This bracket joins the left side of a router clamp to a vertical carriage, through a slot in a cover. A second bracket does the same on the right. Measure x forward from the carriage's front face and z up from its lower edge.

- Carriage seat: x −9 to 0, z 0 to 46. M4 threads at x −4.5, z 5.5, 23 and 40.5; holes for 4 mm dowels, 4.06 mm wide, at z 14 and 32.
- Clamp seat: x 10 to 25.5, z 12.5 to 78, in the same plane. Dowel holes of 4.06 mm at x 15, z 31 and 59.
- Two M4 screws come through the clamp from the right at x 15, z 19.5 and 71. They must end in this part and draw the clamp shut.
- The slot, at x 2 to 4, is 6 mm wide. Stay between z 10 and 84 there.
- Load: 80 N in any direction at the cutter's tip, x 51, z −72, shared with the second bracket.
- Wood dust. 500 a year.

Both seats lie in one plane, so a flat plate does the job: 5 mm stainless 304, laser cut, with no bends to hold true. It leaves 0.5 mm on each side in the slot, and gives the M4 clamp screws seven turns of thread, so no nuts are needed.

Only 10 mm of plate is free between carriage and clamp, and it is 65.5 mm tall there. A fore-and-aft snag gives each bracket 40 N, 117 mm below that section's middle: 4.7 N m, or about 1.3 MPa. So stiffness and thread set the thickness, not strength. About the carriage dowels, 18 mm apart, it is 3.8 N m; with the direct push the lower one takes 231 N, or 18 MPa in shear.

The dowels are pressed into this plate and slip into carriage and clamp. Their holes are made in a jig, since they set the router square. The upper clamp screw sits 25 mm above the carriage, where the plate can flex and follow the clamp as it closes.

The part in FreeCAD (millimetres):

```python
"""Left blade, drawn flat: x forward, y up, z from its outer face to the face on the seats. The brief's zero lies at x 108, y 80. Tapped for the clamp's two screws. The upper one stands 25 above the carriage, where the blades give, and draws the clamp shut."""

import math
import FreeCAD as App
import Part
from FreeCAD import Vector

DOWEL_D = 4
DOWEL_PRESS = -0.01
CLAMP_Z = (92.5, 158)
CLAMP_BOLT_X, CLAMP_BOLT_Z = 123, (99.5, 151)
BLADE_T, BLADE_FRONT, CLAMP_DOWEL_Z = 5, 133, (111, 139)  # the dowels keep the router square to the plunge
COLUMN_X = (67, 76, 105)
BLOCK_H = 13
CARRIAGE_Z = (80, 126)
CARRIAGE_T = 10
CARRIAGE_FRONT = 108
CARRIAGE_BACK = COLUMN_X[1] + BLOCK_H
BLADE_SCREW_X = 103.5
BLADE_SCREW_Z = (85.5, 103, 120.5)
BLADE_DOWEL_Z = (94, 112)


def outline(corners):
    """A face through corners (x, y, radius), counterclockwise."""
    points, arcs = [Vector(x, y, 0) for x, y, r in corners], []
    for k, (x, y, r) in enumerate(corners):
        tip = points[k]
        before, after = (tip - points[k - 1]).normalize(), (points[(k + 1) % len(points)] - tip).normalize()
        turn = math.atan2(before.cross(after).z, before.dot(after))
        inward = Vector(0, 0, 1).cross(before + after).normalize()
        run = r * math.tan(abs(turn) / 2)
        arcs.append((tip - before * run, tip + inward * math.copysign(r / math.cos(turn / 2) - r, turn), tip + after * run))
    edges = []
    for k, (start, middle, end) in enumerate(arcs):
        edges.append(Part.LineSegment(arcs[k - 1][2], start).toShape())
        edges.append(Part.Arc(start, middle, end).toShape())
    return Part.Face(Part.Wire(edges))


def blade_dowels():
    return [*[(BLADE_SCREW_X, z) for z in BLADE_DOWEL_Z], *[(CLAMP_BOLT_X, z) for z in CLAMP_DOWEL_Z]]


def holes(places, radius):
    return [Part.makeCylinder(radius, BLADE_T + 2, Vector(x, y, -1)) for x, y in places]


clamp_hole = 4

back = CARRIAGE_BACK + CARRIAGE_T + 0.3
shape = [(back, CARRIAGE_Z[0], 1), (CARRIAGE_FRONT, CARRIAGE_Z[0], 1), (CARRIAGE_FRONT, CLAMP_Z[0], 1), (BLADE_FRONT, CLAMP_Z[0], 1.5), (BLADE_FRONT, CLAMP_Z[1], 1.5), (CARRIAGE_FRONT, CLAMP_Z[1], 2), (back, CARRIAGE_Z[1] + 6, 2)]
blade = outline(shape).extrude(Vector(0, 0, BLADE_T))
blade = blade.cut(
    holes([(BLADE_SCREW_X, z) for z in BLADE_SCREW_Z], 2.25)
    + holes([(CLAMP_BOLT_X, z) for z in CLAMP_BOLT_Z], clamp_hole / 2)
    + holes(blade_dowels(), (DOWEL_D + DOWEL_PRESS) / 2)
)

result = blade
Part.show(result)
```
